In the electron source of an ion trap, a gate electrode is switched between -150 and +150 V. This part joins the gate's contact foil to a plug-in socket below it.

Heights are from the floor of the socket's barrel, radii from the trap's axis.

- Socket: upright at 16 mm radius, with a barrel 1.3 mm in bore and 2 mm deep, open at the top.
- Contact foil: 0.2 mm stainless steel, underside at 10.5 mm. Its tab is 4 mm wide and reaches out to 14.5 mm radius, on the socket's side.
- An alumina insulator, 22 mm in outside diameter, stands under the foil's ring.
- The socket stands in an earthed pocket 9 mm wide, which must not be touched.
- Foil, post and socket plug in and come out as one unit. The post carries the push and pull.
- It carries no heating current.
- High vacuum, baked at 250 °C.
- 300 a year.

The foil's tab stops at 14.5 mm radius, and a 1.3 mm wire standing in the socket begins at 15.35 mm. A straight post would miss it, so the wire is bent once, toward the axis.

It is 304 wire, 1.3 mm thick to fill the socket's barrel. Stainless steel spot-welds to the stainless foil and stands the bake without a coating. With no heating current to carry, its resistance does not matter. The wire is electropolished.

The arm's centreline lies 9.85 mm above the barrel's floor. Half the wire's thickness brings its top to 10.5 mm, flush under the foil.

The arm reaches 4.6 mm inward. After the bend that leaves 2.6 mm of straight wire under the tab for the weld, and the end stops 0.4 mm short of the alumina. The bend has a 2 mm radius on the centreline, so its inside radius of 1.35 mm is just over one wire diameter.

The part in OpenSCAD (millimetres):

```openscad
// Gate post. The origin is on the socket's axis, at the floor of its barrel; +Z is up and +Y points to the trap's axis, 16 mm away.

$fn = 96;

FLANGE_T = 16.5;
PEDESTAL_H = 0.8;
SEAT_DEPTH = 4;
PIN_D = 1.3;
PIN_OUT = 20;
DISC_T = 2.5;
POST_ARM = 4.6;
POST_BEND_R = 2;
SOCKET_L = 6;
SOCKET_GAP = 0.5;
SOCKET_CRIMP = 2;
COLLAR_H = 5.5;
FACE_Z = PIN_OUT + FLANGE_T;
PEDESTAL_Z = FACE_Z + PEDESTAL_H;
DISC_Z = PEDESTAL_Z - SEAT_DEPTH;
SOCKET_Z = DISC_Z - SOCKET_GAP - SOCKET_L;
POST_Z = SOCKET_Z + SOCKET_L - SOCKET_CRIMP;
CONDUCTOR_Z = DISC_Z + DISC_T + COLLAR_H;
GATE_POST_H = CONDUCTOR_Z - PIN_D / 2 - POST_Z;
eps = 0.01;

module post(height) {
    // upright
    cylinder(d = PIN_D, h = height - POST_BEND_R + eps);

    // bend
    translate([0, POST_BEND_R, height - POST_BEND_R])
        rotate([90, 0, 90])
            rotate(90)
                rotate_extrude(angle = 90)
                    translate([POST_BEND_R, 0])
                        circle(d = PIN_D);

    // arm
    translate([0, POST_BEND_R - eps, height])
        rotate([-90, 0, 0])
            cylinder(d = PIN_D, h = POST_ARM - POST_BEND_R + eps);
}

post(GATE_POST_H);
```
